Design one half of the spotlight's rear housing. It splits lengthwise at z = 0, and the same part, turned 180° about the axis, closes it: 4,000 a year. y runs rearward from the lamp's front.

- Head: its clamping lip, bore 120, lies at y 136 to 140; bosses 11 × 12 at x ±65.8, y 130.5 must stop rotation.
- Yoke: pivot axis at y 166, inner faces 164.5 apart, fibre rings 30/22 × 2 between; M8 studs in standard nuts. 375 N per pivot at proof load.
- Supply, 86 × 160 × 43, on a tray 28 from the split; M3 studs at x ±48, y 226 and 294.
- Rear panel, 138 across, front face at y 360; M3 at x ±32, z 55; M6 safety eye at z 58.5.
- Mains shield: M3 at x ±28, y 317, z 50.

Cooling air enters here. Indoors, IP20, earthed.

The part needs bosses, seats and nut cages all over its inside, so it is die-cast in A380 with 3 mm walls and 1.5° of draft. Slides form the pivot faces and the panel's seat.

The neck is 132 mm across and the barrel 145 mm, which passes between the yoke's legs. A grooved spigot takes the head's lip, and notches with 0.15 mm a side fit the head's bosses.

Each pivot boss ends 80.2 mm from the axis, with a low spigot that centres the fibre ring. The M8 nut drops into a slot from the split, so no spanner is needed inside. At 375 N the stud bears on the boss with about 7 MPa on average.

On one side the M4 screw holes are clear, on the other tapped; turned over, the two halves match. Each half therefore also carries posts and lugs that only its partner uses. Five slots, 5.4 mm wide at their narrowest, admit air and stop a 12.5 mm ball. Threads and the earth boss stay free of powder coat.

CAD program (CadQuery, mm):

```python
"""Body half."""

from math import radians, tan
import cadquery as cq

PITCH, PILOT, CLEAR = {3: 0.5, 4: 0.7, 6: 1}, {3: 2.5, 4: 3.3, 6: 5}, {3: 3.4, 4: 4.5, 6: 6.6}
WALL, DRAFT = 3, 1.5
SLOT_W, SLOT_FLARE = 5, 20
POCKET_D, POCKET_FLOOR, BOSS_D, SHELL_THREAD = 8, 8, 8, 10
COLLAR_R = 68.5
SEAM_Y = 140
HEAD_SCREWS = ((116, 30), (65.5, 130))
NECK_R, NECK_END, BARREL_R, BARREL_Y, BODY_END = 66, 196, 72.5, 208, 365
SPIGOT_R, SPIGOT_LIP_R = 60, 64.5
BODY_SLOTS, BODY_SLOT_ARC = [249 + 19.5 * k for k in range(5)], 28
RIB_Y = (BODY_SLOTS[1] + BODY_SLOTS[2]) / 2
BODY_SCREWS = ((61.5, 217), (61.5, 337))
POSTS, POST_Z, POST_THREAD = [(x, y) for x in (-48, 48) for y in (226, 294)], 28, 8
BOND_AT, BOND_THREAD = (-50, 312, 36), 7  # each half's earth boss
SHIELD_Y = 325
SHIELD_Z = 50
SHIELD_HOLES = ((-28, -8), (28, -8))
SHIELD_SCREWS = [(x, SHIELD_Y + y) for x, y in SHIELD_HOLES]
EYE_Z, EYE_LUG = 58.5, (12, 14)  # M6 safety eye
PIVOT_Y, STUD_HOLE, NUT_X, NUT_AF, NUT_H = 166, 8.4, 75, 13, 6.8  # ISO 4032 M8
YOKE_W = 174
YOKE_T = 4.76
FRICTION_D = 30
FRICTION_BORE = 22
FRICTION_T = 2
BOSS_X = YOKE_W / 2 - YOKE_T - FRICTION_T
PANEL_Y = 360
PANEL_SCREWS = [(x, z) for x in (-32, 32) for z in (-55, 55)]
ABOVE = cq.Workplane("XY").box(400, 1000, 200, centered=(True, True, False))  # the side of the parting plane that this half fills


def half_turned(profile, rounds=()):
    """The upper half of a body of revolution about y; rounds are (index of a corner, radius)."""
    section = cq.Sketch().polygon([*profile, profile[0]])
    for corner, radius in rounds:
        section = section.vertices(cq.selectors.NearestToPointSelector(profile[corner])).fillet(radius).reset()
    return cq.Workplane("XY").placeSketch(section).revolve(180, (0, 0, 0), (0, -1, 0))


def cone(r1, r2, height, at, direction=(0, 0, 1)):
    """A cone that stands on a point."""
    return cq.Workplane(obj=cq.Solid.makeCone(r1, r2, height, cq.Vector(*at), cq.Vector(*direction)))


def vent_slot(radius, y, start, end):
    """A round-ended slot with flared flanks through a wall, between two angles from the top."""
    inner, depth = radius - WALL - 0.5, WALL + 1.5
    wide = SLOT_W / 2 + depth * tan(radians(SLOT_FLARE))
    slot = (
        cq.Workplane("YZ")
        .polyline([(y - SLOT_W / 2, inner), (y + SLOT_W / 2, inner), (y + wide, inner + depth), (y - wide, inner + depth)])
        .close()
        .revolve(end - start, (0, 0, 0), (1, 0, 0))
        .rotate((0, 0, 0), (0, 1, 0), start)
    )
    for a in (start, end):
        slot = slot.union(cone(SLOT_W / 2 - 0.05, wide - 0.05, depth, (0, y, inner)).rotate((0, 0, 0), (0, 1, 0), a))
    return slot


def column(x, y, z, d, height):
    """A round boss or pocket that widens upward by the draft."""
    return cone(d / 2, d / 2 + height * tan(radians(DRAFT)), height, (x, y, z))


def block(x, y, z, size, height, taper=-DRAFT):
    """A drafted rib or pocket that stands on a rectangle."""
    base = cq.Workplane("XY", origin=(x, y, z)).rect(*size)
    if taper > 0:
        return base.extrude(height, taper=taper)
    more = 2 * height * tan(radians(-taper))
    return base.workplane(offset=height).rect(size[0] + more, size[1] + more).loft()


def tapped(x, y, z, d, depth):
    """A blind thread up from a point, with its pilot hole three pitches deeper."""
    return (
        cq.Workplane("XY", origin=(x, y, z))
        .circle(d / 2)
        .extrude(depth)
        .moveTo(0, 0)
        .circle(PILOT[d] / 2)
        .extrude(depth + 3 * PITCH[d])
    )


def key_bosses(play=0):
    """The head's rear screw bosses, which also key the body's spigot."""
    x, y = HEAD_SCREWS[1]
    return [block(side * (x + 0.3), y + 0.5, 0, (11 + play, 12 + play), 50) for side in (-1, 1)]


def pivot_cone(x, y_half, z_half):
    """The pivot boss as an oval cone, from x inward."""
    return (
        cq.Workplane("YZ", origin=(x, PIVOT_Y, 0))
        .ellipse(y_half, z_half)
        .workplane(offset=-30)
        .ellipse(y_half + 6, z_half + 24)
        .loft(ruled=True)
        .intersect(ABOVE)
        .mirror("YZ", union=True)
    )


def body_outside():
    outside = half_turned([(0, SEAM_Y - 8), (SPIGOT_R - WALL, SEAM_Y - 8), (SPIGOT_LIP_R, SEAM_Y - 7), (SPIGOT_LIP_R, SEAM_Y - 4.9), (SPIGOT_R, SEAM_Y - 4.15), (SPIGOT_R, SEAM_Y + 0.15),
                           (COLLAR_R, SEAM_Y + 1.3), (COLLAR_R, SEAM_Y + 4.5), (NECK_R, SEAM_Y + 6), (NECK_R, NECK_END), (BARREL_R, BARREL_Y),
                           (BARREL_R, BODY_END - 0.5), (BARREL_R - WALL, BODY_END), (0, BODY_END)], ((6, 1), (9, 8), (10, 6), (11, 1.5)))
    outside = outside.union(pivot_cone(BOSS_X, FRICTION_D / 2 + 1, FRICTION_D / 2 + 2))
    for side in (-1, 1):  # spigots for the friction washers
        spigot = cone(FRICTION_BORE / 2 - 0.2, FRICTION_BORE / 2 - 0.3, FRICTION_T - 0.5, (side * BOSS_X, PIVOT_Y, 0), (side, 0, 0))
        outside = outside.union(spigot.intersect(ABOVE))
    return outside.union(block(0, (SEAM_Y + BARREL_Y) / 2 + 0.5, NECK_R - 2, (18, BARREL_Y - SEAM_Y - 8), 3, taper=20))  # spine


def body_room():
    """The inside of the body, running out of both ends."""
    bore = BARREL_R - WALL
    room = half_turned([(0, SEAM_Y - 50), (SPIGOT_R - WALL, SEAM_Y - 50), (SPIGOT_R - WALL, SEAM_Y + 2), (NECK_R - WALL, SEAM_Y + 7), (NECK_R - WALL, NECK_END + 1), (bore, BARREL_Y + 1),
                        (bore, PANEL_Y), (bore + 0.3, BODY_END), (bore + 0.3, BODY_END + 40), (0, BODY_END + 40)], ((4, 11), (5, 3)))
    return room.union(pivot_cone(NUT_X + 0.2, FRICTION_D / 2 - 1.2, FRICTION_D / 2 + 2.2))


def eye_cores():
    """The cored lead for the safety eye's thread, and the pocket that thins its lug."""
    depth = EYE_LUG[1] - WALL
    lead = cone(2.2, 1.7, depth, (0, PANEL_Y, EYE_Z), (0, -1, 0))
    pocket = cq.Workplane("XZ", origin=(0, PANEL_Y, EYE_Z + 8.2)).rect(7, 4.5).extrude(depth, taper=2)
    return [lead, pocket]


def body_casting():
    inside = column(*BOND_AT, BOSS_D, 20)
    for x, y in BODY_SCREWS:
        inside = (
            inside.union(column(-x, y, 0, POCKET_D + 5, 50))
            .union(column(x, y, 0, BOSS_D, 50))
            .union(block(x + 6, y, 0, (10, 2.5), 30))
            .union(block(-x - 6, y, 0, (8, 8), 30))
        )
    for x, y in POSTS:
        inside = inside.union(column(x, y, POST_Z, 6, 30))
    for x, y in SHIELD_SCREWS:
        inside = inside.union(column(x, y, SHIELD_Z, 6, 17))
    inside = inside.union(half_turned([(BARREL_R - 1, RIB_Y - 2), (BARREL_R - WALL - 1.5, RIB_Y - 1), (BARREL_R - WALL - 1.5, RIB_Y + 1), (BARREL_R - 1, RIB_Y + 2)]))  # stiffening rib
    for side in (-1, 1):  # nut cages
        inside = inside.union(block(side * (NUT_X - 3.5), PIVOT_Y, 0, (12, NUT_AF + 5), 35))
    behind_panel = cq.Workplane("XZ", origin=(0, PANEL_Y, 0)).rect(200, 200).extrude(-20)
    for x, z in PANEL_SCREWS:
        if z > 0:  # lugs for the rear panel
            inside = inside.union(block(x, PANEL_Y - 3, z - 4, (7, 7), 16).cut(behind_panel))
    inside = inside.union(block(0, PANEL_Y - EYE_LUG[1] / 2, EYE_Z - EYE_LUG[0] / 2, EYE_LUG, 18).cut(behind_panel))  # the safety eye's lug and its rib
    inside = inside.union(block(0, PANEL_Y - 20, EYE_Z + 4, (WALL, 14), 9))

    body = body_outside().cut(body_room().cut(inside))
    for core in eye_cores():
        body = body.cut(core)
    for y in BODY_SLOTS:
        body = body.cut(vent_slot(BARREL_R, y, -BODY_SLOT_ARC, BODY_SLOT_ARC))
    for x, y in BODY_SCREWS:
        body = body.cut(column(-x, y, POCKET_FLOOR, POCKET_D, 50))
    for boss in key_bosses(0.3):
        body = body.cut(boss)
    for side in (-1, 1):  # slots for the pivot nuts
        middle = side * (NUT_X - NUT_H / 2 - 0.15)
        body = body.cut(block(middle, PIVOT_Y, 0, (NUT_H + 0.6, NUT_AF + 0.3), 7.7, taper=1))
        for k in (-1, 1):
            body = body.cut(block(middle, PIVOT_Y + k * 3.7, 7, (NUT_H, 5.2), 9, taper=3))
    return body.cut(cq.Workplane("YZ", origin=(0, PIVOT_Y, 0)).circle(STUD_HOLE / 2).extrude(YOKE_W / 2, both=True))


body = body_casting()
for x, y in BODY_SCREWS:
    body = body.cut(cq.Workplane("XY", origin=(-x, y, 0)).circle(CLEAR[4] / 2).extrude(POCKET_FLOOR + 1))
    body = body.cut(tapped(x, y, 0, 4, SHELL_THREAD))
body = body.cut(tapped(*BOND_AT, 4, BOND_THREAD))
for x, y in POSTS:
    body = body.cut(tapped(x, y, POST_Z, 3, POST_THREAD))
for x, y in SHIELD_SCREWS:
    body = body.cut(tapped(x, y, SHIELD_Z, 3, POST_THREAD))
for x, z in PANEL_SCREWS:
    if z > 0:
        body = body.cut(cq.Workplane("XZ", origin=(x, PANEL_Y + 1, z)).circle(1.5).extrude(10))
body = body.cut(cq.Workplane("XZ", origin=(0, PANEL_Y, EYE_Z)).circle(3).extrude(EYE_LUG[1] + 1))

result = body
```
